The face of a toy praying mantis, with its antennae, comes flat in the kit and is folded by a child. It hangs on one push rivet, about which it is nodded by hand through 75 degrees and must stay where it is put. The rivet's sleeve is 2.98 mm across when set, and it clamps 2.4 mm. It already passes through two upright neck tabs of the thorax, each 0.4 mm thick with a 2.9 mm hole, whose outer faces are 1.56 mm apart, astride the middle plane. The chin belongs 19.5 mm ahead of the rivet and 22 mm below it. A separate eye strip, 0.4 mm thick, is pushed on from the front by two tabs, 7.4 and 3.0 mm wide, with 0.4 mm barbs on both sides; its middle sits 11 mm above the chin, with the wide tab 3.4 to 3.8 mm above that middle and the narrow one as far below it. The head carries no load. Yearly need: 100,000.

A child folds this piece cold and may fold it again, so I use 0.4 mm PP, which takes repeated creasing without cracking. One die-cut blank gives face, jaw, cheeks and antennae.

The face stays flat. The cheeks fold back by 68 degrees and their rear parts by another 71, and the ends then fold into two upright ears, one outside each neck tab. The stack is 1.56 + 2 x 0.4 = 2.36 mm, or 2.46 mm with 0.05 mm of air on each side, so the 2.4 mm rivet draws it lightly together. The ears' holes are 2.9 mm, like those of the neck tabs, slightly under the set sleeve. The rivet is thus loose in neither, and that friction holds the head at any angle. A notch in each ear's edge lets the thorax pass as the head nods.

The eye strip goes through two slots, 7.6 and 3.2 mm wide. They are 0.1 mm wider than the tabs on each side, so the barbs catch by 0.3 mm. The jaw bends back 35 degrees to give the face its chin.

The model, in FreeCAD:

```python
"""Head."""

import math

import FreeCAD as App
import Part
from FreeCAD import Vector

FOIL = 0.4  # the green sheets
NEUTRAL = 0.5  # where the neutral fibre of a fold lies, in thicknesses
PIVOT_HOLE = 2.9  # the head turns stiffly on its rivet
PLAY = 0.15  # round a tongue in its slot
LAP_GAP = 0.05  # between sheets that lie on each other
NECK, NECK_GAP = (-95.0, 62.5), 0.38  # the head's rivet, aft and up from the robot's origin; from the middle plane to a neck tab
HEAD_AT, HEAD_LEAN = (-114.5, 40.5), -8  # the chin, from the same origin; the face's lean in degrees, backward if negative
BROW, CHIN, CHEEK = 5.0, 7.1, 68
JOWL_AT, JOWL_SLANT, JOWL = 14.7, -52, 71
JAW = 35
EYE_Y = 11.0
EYE_BAND = 3.0
EYE_TABS = {1: 3.7, -1: 1.5}

X, Z = Vector(1, 0, 0), Vector(0, 0, 1)


def sin(degrees):
    return math.sin(math.radians(degrees))


def cos(degrees):
    return math.cos(math.radians(degrees))


def outline(corners):
    """A flat face through corners (x, y) or (x, y, corner radius)."""
    points = [Vector(c[0], c[1], 0) for c in corners]
    runs, edges = [], []
    for k, (corner, p) in enumerate(zip(corners, points)):
        r = corner[2] if len(corner) > 2 else 0
        if not r:
            runs.append((p,))
            continue
        back = (points[k - 1] - p).normalize()
        on = (points[(k + 1) % len(points)] - p).normalize()
        half = back.getAngle(on) / 2
        lead = r / math.tan(half)
        middle = p + (back + on).normalize() * (r / math.sin(half) - r)
        runs.append((p + back * lead, middle, p + on * lead))
    for run, following in zip(runs, runs[1:] + runs[:1]):
        if len(run) > 1:
            edges.append(Part.Arc(*run).toShape())
        if (run[-1] - following[0]).Length > 1e-6:
            edges.append(Part.makeLine(run[-1], following[0]))
    return Part.Face(Part.Wire(edges))


def flipped(corners):
    return [(-c[0], *c[1:]) for c in reversed(corners)]


def both_sides(corners):
    """A symmetric outline from its right half."""
    return corners + flipped(corners)


def slot(x0, x1, y0, y1):
    return [(x0, y0), (x1, y0), (x1, y1), (x0, y1)]


def allowance(angle, radius):
    return math.radians(abs(angle)) * (radius + NEUTRAL * FOIL)


def setback(angle, radius):
    """From the sharp corner that a fold rounds off to the fold's middle line."""
    return (radius + NEUTRAL * FOIL) * math.tan(math.radians(abs(angle)) / 2) - allowance(angle, radius) / 2


class Fold:
    """A crease from start to end. What lies left of it rises by angle, or sinks if that is negative, round an inside radius."""

    def __init__(self, start, end, angle, radius=FOIL):
        self.start, self.end, self.angle, self.radius = start, end, angle, radius
        self.width = allowance(angle, radius)
        self.pivot = radius + FOIL if angle > 0 else -radius
        # X along the edge where the fold begins, Y across it
        heading = math.degrees(math.atan2(end[1] - start[1], end[0] - start[0]))
        crease = App.Placement(Vector(start[0], start[1], 0), App.Rotation(Z, heading))
        self.frame = crease * App.Placement(Vector(0, -self.width / 2, 0), App.Rotation())

    def roll(self, share=1.0):
        """The rotation so far round the fold, in its frame."""
        return App.Placement(Vector(), App.Rotation(X, self.angle * share), Vector(0, 0, self.pivot))

    def turn(self):
        """Where the flat goes that lies beyond the fold."""
        back = App.Placement(Vector(0, -self.width, 0), App.Rotation())
        return self.frame * self.roll() * back * self.frame.inverse()

    def mirrored(self):
        return Fold((-self.end[0], self.end[1]), (-self.start[0], self.start[1]), self.angle, self.radius)


def bend(strip, fold):
    """One strip of a blank, taken round its fold."""
    to_frame = fold.frame.inverse()
    sides = [[to_frame.multVec(v.Point) for v in edge.Vertexes] for edge in strip.Edges]
    sides = [(a, b) for a, b in sides if abs(a.y - b.y) > 1e-6]
    shares, spans = [k / 6 for k in range(7)], []
    for share in shares:
        y = fold.width * share
        xs = [
            a.x + (b.x - a.x) * (y - a.y) / (b.y - a.y)
            for a, b in sides
            if min(a.y, b.y) - 1e-6 <= y <= max(a.y, b.y) + 1e-6
        ]
        spans.append((min(xs), max(xs)))

    def section(x0, x1, share):
        corners = [Vector(x0, 0, 0), Vector(x1, 0, 0), Vector(x1, 0, FOIL), Vector(x0, 0, FOIL), Vector(x0, 0, 0)]
        roll = fold.roll(share)
        return Part.makePolygon([roll.multVec(c) for c in corners])

    if all(math.dist(span, spans[0]) < 1e-3 for span in spans):
        axis = Vector(math.copysign(1, fold.angle), 0, 0)
        bent = Part.Face(section(*spans[0], 0)).revolve(Vector(0, 0, fold.pivot), axis, abs(fold.angle))
    else:
        bent = Part.makeLoft([section(*span, share) for span, share in zip(spans, shares)], True)
    return bent.transformed(fold.frame.toMatrix())


def folded(corners, holes, windows, folds, base):
    """The blank cut, and folded panel by panel from its base."""
    openings = [Part.Face(Part.Wire(Part.makeCircle(d / 2, Vector(x, y, 0)))) for x, y, d in holes]
    openings += [outline(window) for window in windows]
    flat = outline(corners).cut(openings).Faces[0]
    zones = [
        (fold, outline(slot(0, math.dist(fold.start, fold.end), 0, fold.width)).transformed(fold.frame.toMatrix()))
        for fold in folds
    ]
    panels = flat.cut([zone for _, zone in zones]).Faces
    middle = Part.Vertex(base[0], base[1], 0)
    todo, solids = [(min(panels, key=lambda panel: panel.distToShape(middle)[0]), App.Placement())], []
    while todo:
        panel, place = todo.pop()
        solids.append(panel.extrude(Vector(0, 0, FOIL)).transformed(place.toMatrix()))
        for fold, zone in [pair for pair in zones if pair[1].distToShape(panel)[0] < 1e-5]:
            zones = [pair for pair in zones if pair[0] is not fold]
            solids += [bend(strip, fold).transformed(place.toMatrix()) for strip in flat.common(zone).Faces]
            for other in panels:
                if other is not panel and zone.distToShape(other)[0] < 1e-5:
                    beyond = fold.frame.inverse().multVec(other.CenterOfMass).y > 0
                    todo.append((other, place * fold.turn() if beyond else place))
    return solids[0].multiFuse(solids[1:], 1e-4).removeSplitter()


def ray(point, heading, back, on):
    """The two ends of a line through point."""
    return [(point[0] + run * cos(heading), point[1] + run * sin(heading)) for run in (-back, on)]


def fold_into(place, origin, normal, near, length, tip, radius=FOIL):
    """The crease, about near, that lays the sheet toward tip with its middle on a plane, top face along the plane's normal."""
    origin = place.inverse().multVec(origin)
    normal = place.inverse().Rotation.multVec(normal)
    middle = Vector(near[0], near[1], FOIL / 2)
    out = Vector(normal.x, normal.y, 0).normalize()
    corner = middle + out * ((origin - middle).dot(normal) / out.dot(normal))
    out = out * math.copysign(1, (Vector(tip[0], tip[1], 0) - corner).dot(out))
    angle = math.degrees(math.atan2(-normal.dot(out), normal.z))
    centre = corner - out * setback(angle, radius)
    heading = math.degrees(math.atan2(-out.x, out.y))
    return Fold(*ray((centre.x, centre.y), heading, length / 2, length / 2), angle, radius)


def pierce(place, point):
    """Where in the flat a rivet through point meets the panel at place."""
    flat = place.inverse().multVec(point)
    return flat.x, flat.y


def make_head():
    """Drawn with y up from the chin, and its face up."""
    place = App.Placement(Vector(0, *HEAD_AT), App.Rotation(X, 90 + HEAD_LEAN))
    cheek = Fold((BROW, 30), (CHIN, 1.1), -CHEEK, 1.2)
    jowl = Fold(*ray((JOWL_AT, 17.5), JOWL_SLANT, 7, 8), -JOWL)
    jowl_place = place * cheek.turn() * jowl.turn()
    ear_fold = fold_into(jowl_place, Vector(NECK_GAP + LAP_GAP + 1.5 * FOIL, 0, 0), X, (20.3, 24.5), 14, (30, 35))
    ear_place = jowl_place * ear_fold.turn()

    jaw = [(2, 0, 1), (3.2, -3.2, 1), (4.2, -5.8, 0.4), (7.6, -3.6, 2.5), (7.2, -0.3, 1), (5, 0.4), (5, 1.1)]
    relief = [(23.2, 19.6, 0.5), (22.4, 22.4), (24.1, 25), (27, 25.3, 1)]  # a notch that passes the thorax
    ear = [(7.8, 2.6), (14.5, 8, 30), (21, 15.8, 30), *relief, (34, 35, 4), (29, 39.5, 3.5), (23, 35.5, 20), (16.5, 28.7)]
    feeler = [(10.5, 20.6), (7.4, 19, 0.8), (7.2, 21.5), (14, 38, 45), (23.8, 49.4, 0.35), (23.1, 50, 0.35), (11, 38, 45), (2.4, 18.5, 1)]
    slots = [
        slot(-half - 0.1, half + 0.1, *sorted(EYE_Y + way * y for y in (EYE_BAND, EYE_BAND + 2 * FOIL + PLAY)))
        for way, half in EYE_TABS.items()
    ]
    hole = [(*pierce(ear_place, Vector(0, *NECK)), PIVOT_HOLE)]
    folds = [fold for left in (cheek, jowl, ear_fold) for fold in (left, left.mirrored())]
    folds.append(Fold((5.8, 0.75), (-5.8, 0.75), -JAW))
    return folded(both_sides(jaw + ear + feeler), hole + flipped(hole), slots, folds, (0, EYE_Y))


result = make_head()
Part.show(result)
```
